This is the padding for the left side panel of a barber chair. The sitter's arm rests on it and people brush past its outside.

Positions are (forward of the column, above the floor), in mm; depth is measured outward from the panel's inner face, 240 mm left of the column.
- Inside the panel lie a 10 mm soft liner, from depth 1 to 11, and an 18 mm plywood board, from 11 to 29. Both follow this figure drawn in by 10 mm: (-129, 713), (127, 711), (274, 413), (-179, 413), with arcs through (222, 575) in front and (-128, 560) behind; corner radii 12, upper front 45.
- Two brackets, 90 mm wide, enter from below at -49 and 152, within the liner's depth.
- A 1 mm cover is stretched over everything.
- The chair may be 680 mm wide, and its release handle reaches 370 mm to the right of the column. That leaves this panel a depth of 70 mm, cover included.
- Side push: 400 N.

400 a year.

The board carries the push; the foam has to wrap it so that no wooden edge is felt. I pour it in cold-cure polyurethane at 60 kg/m³, because the shape curves in every direction.

A recess 28 mm deep, open on the inner face, takes liner and board. Outside the board there are 26 mm of foam at the edge, rising in a crown to 39 mm in the middle. The crown keeps the cover taut; over a flat face it would wrinkle. The foam ends at a depth of 68 mm and the cover at 69 mm, only 1 mm inside the limit, so the crown can't grow any higher.

The outline is larger at the inner face than at the outer one, so every wall leans in by about 3 mm or more over the 55 mm to the seam. That is about 3° of draft for a two-part mould, and it leaves a rim of foam round the board.

Two slots, 92 mm wide and 10 mm deep, cross the lower rim to let the brackets in.

The model, in CadQuery:

```python
"""Left foam.

Drawn as the right one, then mirrored: the inner face is at z = 0 and depth runs toward -z.
"""

import math
import cadquery as cq

VINYL = 1
BOARD_T = 18
SEAT_Z = 413
CARRIER_T = 5
CARRIER_Z = SEAT_Z - VINYL - CARRIER_T
BRACKET_X = (-49, 152)
BRACKET_W = 90
BRACKET_H = 73
SIDE_IN, SIDE_OUT, LINER_T, SIDE_RIM = 240, 295, 10, 10
SIDE_INNER = [(-172, 716), (131, 715), (227, 577), (279, 405), (-199, 405), (-167, 560)]
SIDE_OUTER = [(-129, 713), (127, 711), (222, 575), (274, 413), (-179, 413), (-128, 560)]
SIDE_CORNERS = (12, 45, 12, 12)
SIDE_CROWN, SIDE_MIDDLE = 13, (40, 550)
SIDE_SEAM = SIDE_OUT - SIDE_IN


def round_corner(start, end, up, arc, bulge, radius, inset):
    """Points of a rounded corner: on the line, in the middle, on the arc."""
    along = (end - start).normalized()
    inward = cq.Vector(-along.y, along.x, 0) * up
    hub = arc.arcCenter()
    base = start + inward * radius
    foot = base + along * (hub - base).dot(along)
    reach = math.sqrt((arc.radius() - bulge * radius) ** 2 - (hub - foot).Length ** 2)
    centre = foot + along * reach
    to_line = inward * -1
    to_arc = (centre - hub).normalized() * bulge
    middle = (to_line + to_arc).normalized()
    return [centre + way * (radius - inset) for way in (to_line, middle, to_arc)]


def side_outline(outer, inset):
    """A side lies on its inner face: x forward, y up."""
    rear_top, front_top, front, front_foot, rear_foot, rear = [
        cq.Vector(x, y, 0) for x, y in (SIDE_OUTER if outer else SIDE_INNER)
    ]
    front_arc = cq.Edge.makeThreePointArc(front_top, front, front_foot)
    rear_arc = cq.Edge.makeThreePointArc(rear_foot, rear, rear_top)

    # the front arc bulges out of the side, the rear arc into it
    r_rear_top, r_front_top, r_front_foot, r_rear_foot = SIDE_CORNERS
    a = round_corner(rear_top, front_top, -1, front_arc, 1, r_front_top, inset)
    b = round_corner(rear_foot, front_foot, 1, front_arc, 1, r_front_foot, inset)
    c = round_corner(rear_foot, front_foot, 1, rear_arc, -1, r_rear_foot, inset)
    d = round_corner(rear_top, front_top, -1, rear_arc, -1, r_rear_top, inset)
    front_middle = front - (front - front_arc.arcCenter()).normalized() * inset
    rear_middle = rear + (rear - rear_arc.arcCenter()).normalized() * inset

    return (
        cq.Workplane("XY")
        .moveTo(a[0].x, a[0].y)
        .threePointArc(a[1], a[2])
        .threePointArc(front_middle, b[2])
        .threePointArc(b[1], b[0])
        .lineTo(c[0].x, c[0].y)
        .threePointArc(c[1], c[2])
        .threePointArc(rear_middle, d[2])
        .threePointArc(d[1], d[0])
        .close()
        .val()
    )


def side_wall(inset):
    inner = side_outline(False, inset)
    outer = side_outline(True, inset).translate(cq.Vector(0, 0, SIDE_SEAM))
    return cq.Workplane(obj=cq.Solid.makeLoft([inner, outer], True))


def side_crown(inset):
    x, y = SIDE_MIDDLE
    outline = side_outline(True, inset).translate(cq.Vector(-x, -y, 0))
    sections = []
    for share in (1 - k / 12 for k in range(9)):
        z = SIDE_SEAM + VINYL - inset + SIDE_CROWN * (1 - share**6)
        sections.append(outline.scale(share).translate(cq.Vector(x, y, z)))
    return cq.Workplane(obj=cq.Solid.makeLoft(sections))


def side_recess():
    """Room in the foam for board, liner and brackets."""
    brackets = (
        cq.Workplane("XY", origin=(0, CARRIER_Z, VINYL))
        .pushPoints([(x, 0) for x in BRACKET_X])
        .box(BRACKET_W + 2, BRACKET_H, 2 * LINER_T)
    )
    return (
        cq.Workplane("XY")
        .newObject([side_outline(True, SIDE_RIM)])
        .toPending()
        .extrude(VINYL + LINER_T + BOARD_T)
        .union(brackets)
    )


def make_right_foam():
    below = cq.Workplane("XY", origin=(0, 0, VINYL)).rect(2000, 2000).extrude(-2 * VINYL)
    return side_wall(VINYL).union(side_crown(VINYL)).cut(below).cut(side_recess())


result = make_right_foam().mirror("XY")
```
